Your part closes a right-hand mecanum wheel from the motor's side and takes the drive. Origin at the wheel's centre, z toward the motor, in mm.

The other half meets you at z 4. It already holds nine 2 mm pins, 29.6 long, their ends chamfered 0.3, middles on radius 24 every 40°, at 45° to the axle. The ends you receive lean anticlockwise seen from the motor, and their tips may stand up to 1 mm off. Rollers on them are 25 long, 9.2 across at the ends, and run on radius 30. The other half has notches 3.2 wide, 1.7 deep, at radius 15.8 and 36°, 180° and 324°. Five 2 x 8 tapping screws, heads 3.8 across, go through you on radius 12.3 and must enter it by 6.4.

The drive is a hexagon 7.6 across flats at z 10.8, narrowing 0.6° a side toward the centre: 0.08 N m at stall. It ends at z -3, where a screw clamps the other half on it. Motor screw heads begin at z 15.4. 8,000 a year.

This half has to drop over nine standing pins at once. Its seats are therefore 2.16 wide, free on a 2 mm pin, and open in funnels that flare 1 mm on one side and 0.6 on the other. The 1 mm is toward the axle. Outward, the funnel's wall stands 1.6 from the seat's middle where the pin's end meets the slanted mouth, and that end is flat to a radius of 0.7, so a tip is caught only up to 0.9 off. That misses the 1 mm asked: the pins must be chamfered 0.5 instead of 0.3, which makes it 1.1. Moulded ABS gives seats and funnels in one shot, and the face ends at 14.7, 0.7 clear of the motor's screws.

The drive enters a hexagonal socket, 7.8 across flats at the floor and tapered like the drive, so there is 0.1 a side throughout. It runs 10.5 deep in a central post; about 1.2 mm of wall stands outside the hexagon's corners. With 0.2 of play over that depth the post alone would let the wheel tilt 1.1°, 0.6 mm at its rim, so it is the screw's clamp on the drive's end that keeps the wheel from wobbling.

The screw heads sit in wells at z 5.6. From there an 8 mm screw passes 1.6 of plastic and enters the other half by 6.4. Three keys, 3 wide and 1.5 high, centre and clock the halves before the screws do any work. The lobes stop at radius 28.9, so only rollers touch the floor.

The part in CadQuery (millimetres):

```python
"""Inner hub right."""

import math
import cadquery as cq

DRAFT = 1
ROLLERS, ROLLER_PITCH_R, ROLLER_SLANT, ROLLER_END_R = 9, 24, 45, 4.6
ROLLER_L = 25
ROLLER_PLAY = 0.25
PIN_D = 2
PIN_L = 29.6
PIN_PLAY = 0.08
PIN_END_PLAY = 0.2
FUNNEL_Z, FUNNEL_IN, FUNNEL_OUT = 8.7, 1, 0.6
HUB_FACE, HUB_PARTING, HUB_JOINT, DRUM_R = 14.7, 9, 4, 17
LOBE_SHAPE = [(10, 0), (13, 0.2), (15.5, 0.68), (18.5, 0.95), (22, 1), (26, 0.86), (31, 0.56), (37, 0.28), (44, 0.07)]  # angle, fullness
LOBE_FACE = [(HUB_PARTING, 23.6, 28.9, 0), (10.5, 23.3, 28.6, 0), (12, 22.4, 27.7, 0.3), (13.2, 21.2, 26.4, 1), (14.1, 19.8, 24.4, 2), (HUB_FACE, 18.6, 20.8, 3)]  # z, valley, tip, twist
LOBE_BACK = [LOBE_FACE[0], (7.5, 23.3, 28.5, 0), (6, 22.6, 27.4, 0)]
CAP_R = 14.3
INNER_FLOOR = 10.5
HUB_WALL = 2
HUB_SCREWS, HUB_SCREW_R, HUB_SCREW_SEAT, HUB_KEYS = 5, 12.3, 5.6, (36, 180, 324)
COUPLING_AF = 7.6


def roller_plane(along=0):
    """Square to the first roller's axis, so far from its middle."""
    way = cq.Vector(0, math.sin(math.radians(ROLLER_SLANT)), math.cos(math.radians(ROLLER_SLANT)))
    return cq.Plane(cq.Vector(ROLLER_PITCH_R, 0, 0) + way * along, (1, 0, 0), way)


def polar(angle, r=0):
    """The place at this angle about z, so far out."""
    return cq.Location((0, 0, 0), (0, 0, 1), angle) * cq.Location((r, 0, 0))


def ring_of(body, count, r=0):
    """Copies of a body, evenly spaced about z."""
    return cq.Workplane("XY").newObject([body.val().moved(polar(360 / count * k, r)) for k in range(count)])


def turned(profile):
    """A body of revolution about z, from its corners: (r, z)."""
    return cq.Workplane("XZ").polyline(profile).close().revolve(360, (0, 0, 0), (0, 1, 0))


def lobed(levels):
    """The flange with its nine lobes: its face or its back, from its widest outline."""
    outlines = []
    for z, valley, tip, twist in levels:
        points = []
        for k in range(ROLLERS):
            for angle, full in LOBE_SHAPE:
                r = valley + (tip - valley) * full
                turn = math.radians(360 / ROLLERS * k + angle + twist)
                points.append(cq.Vector(r * math.cos(turn), r * math.sin(turn), z))
        edge = cq.Edge.makeSpline(points, periodic=True, parameters=list(range(len(points) + 1)))
        outlines.append(cq.Wire.assembleEdges([edge]))
    return cq.Workplane(obj=cq.Solid.makeLoft(outlines))


def roller_pocket():
    """The room for one roller's end under the flange. It ends on the lobe's thrust face."""
    sections = []
    for along, r in ((ROLLER_L / 2 + ROLLER_PLAY, ROLLER_END_R + 0.55), (0, ROLLER_END_R + 2.5)):
        inner, middle = ((-r * math.cos(math.radians(a)), -r * math.sin(math.radians(a))) for a in (25, 57.5))
        sections.append(
            cq.Workplane(roller_plane(along))
            .moveTo(*inner)
            .lineTo(-10, inner[1] + 1)
            .lineTo(-10, 8)
            .lineTo(9, 8)
            .lineTo(8, -r)
            .lineTo(0, -r)
            .threePointArc(middle, inner)
            .wire()
            .val()
        )
    pocket = cq.Workplane(obj=cq.Solid.makeLoft(sections, True))
    return pocket.cut(cq.Workplane("XY").cylinder(4 * HUB_FACE, DRUM_R + 1.5))


def pin_slot():
    """The seat of one pin's end, with a funnel toward the other half of the hub."""
    r, end = PIN_D / 2 + PIN_PLAY, PIN_L / 2 + PIN_END_PLAY
    walls = [
        [(way * (r - 0.03), 12), (way * (r + 0.01), FUNNEL_Z), (way * (r + flare), FUNNEL_Z - 1.3), (way * (r + flare + 0.1), 4)]
        for way, flare in ((-1, FUNNEL_IN), (1, FUNNEL_OUT))
    ]
    roof, crest, tip = (roller_plane(along).toWorldCoords((0, y)) for along, y in ((ROLLER_L / 2 - 1, -r), (end, -r), (end, r)))
    slot = (
        cq.Workplane("YZ", origin=(ROLLER_PITCH_R, 0, 0))
        .polyline([(roof.y, 5), (tip.y + 0.1, 5), (tip.y, tip.z), (crest.y, crest.z), (roof.y, roof.z)])
        .close()
        .extrude(2 * PIN_D, both=True)
    )
    funnel = (
        cq.Workplane("XZ", origin=(ROLLER_PITCH_R, 0, 0))
        .polyline(walls[0] + walls[1][::-1])
        .close()
        .extrude(HUB_FACE, both=True)
    )
    return slot.intersect(funnel)


def flange_groove():
    """Cores the flange out round the drum"""
    return turned([(DRUM_R - 0.1, 5), (DRUM_R + 4.2, 5), (DRUM_R + 3, 12), (DRUM_R + 0.05, 12)])


def flange():
    return (
        lobed(LOBE_FACE)
        .union(lobed(LOBE_BACK))
        .cut(cq.Workplane("XY").cylinder(4 * HUB_FACE, DRUM_R - 0.5))
        .cut(turned([(0, HUB_FACE - 0.8), (DRUM_R - 0.6, HUB_FACE - 0.8), (DRUM_R + 1, HUB_FACE), (DRUM_R + 1, HUB_FACE + 1), (0, HUB_FACE + 1)]))
        .cut(flange_groove())
        .cut(ring_of(roller_pocket(), ROLLERS))
    )


def seated_flange():
    return flange().cut(ring_of(pin_slot(), ROLLERS))


def hub_centre():
    """The drum and floor inside the flange; they are alike for both hands."""
    rim = [(DRUM_R + 0.05, 12), (DRUM_R + 0.05, HUB_FACE - 0.475), (CAP_R + 0.6, HUB_FACE - 1.55)]
    floor = INNER_FLOOR - HUB_WALL
    drum = turned([*rim, (CAP_R + 0.5, INNER_FLOOR), (0, INNER_FLOOR), (0, 0), (5.6, 0), (5.75, floor), (DRUM_R - 2.25, floor), (DRUM_R - 2.15, HUB_JOINT), (DRUM_R - 0.12, HUB_JOINT)])
    for z, radius in ((INNER_FLOOR, 0.6), (floor, 0.8)):
        drum = drum.edges("%CIRCLE").filter(lambda e: abs(e.Center().z - z) < 0.01).fillet(radius)

    # screw wells
    wells = (
        cq.Workplane("XY", origin=(0, 0, floor))
        .polarArray(HUB_SCREW_R, 0, 360, HUB_SCREWS)
        .circle(3.5)
        .extrude(HUB_JOINT - floor, taper=DRAFT)
    )
    screw = turned([(0, 0), (1.1, 0), (1.1, HUB_SCREW_SEAT), (2.1, HUB_SCREW_SEAT), (2.2, INNER_FLOOR), (0, INNER_FLOOR)])

    # hexagon socket for the coupling
    socket = (
        cq.Workplane("XY", origin=(0, 0, INNER_FLOOR))
        .polygon(6, (COUPLING_AF + 0.2) / math.cos(math.radians(30)))
        .extrude(-INNER_FLOOR, taper=0.6)
    )
    keys = (
        cq.Workplane("XY", origin=(0, 0, HUB_JOINT))
        .pushPoints([polar(angle, DRUM_R - 1.2) for angle in HUB_KEYS])
        .rect(1.6, 3)
        .extrude(-1.5, taper=8)
    )
    return drum.union(wells).cut(ring_of(screw, HUB_SCREWS, HUB_SCREW_R)).cut(socket).union(keys)


result = seated_flange().union(hub_centre())
```
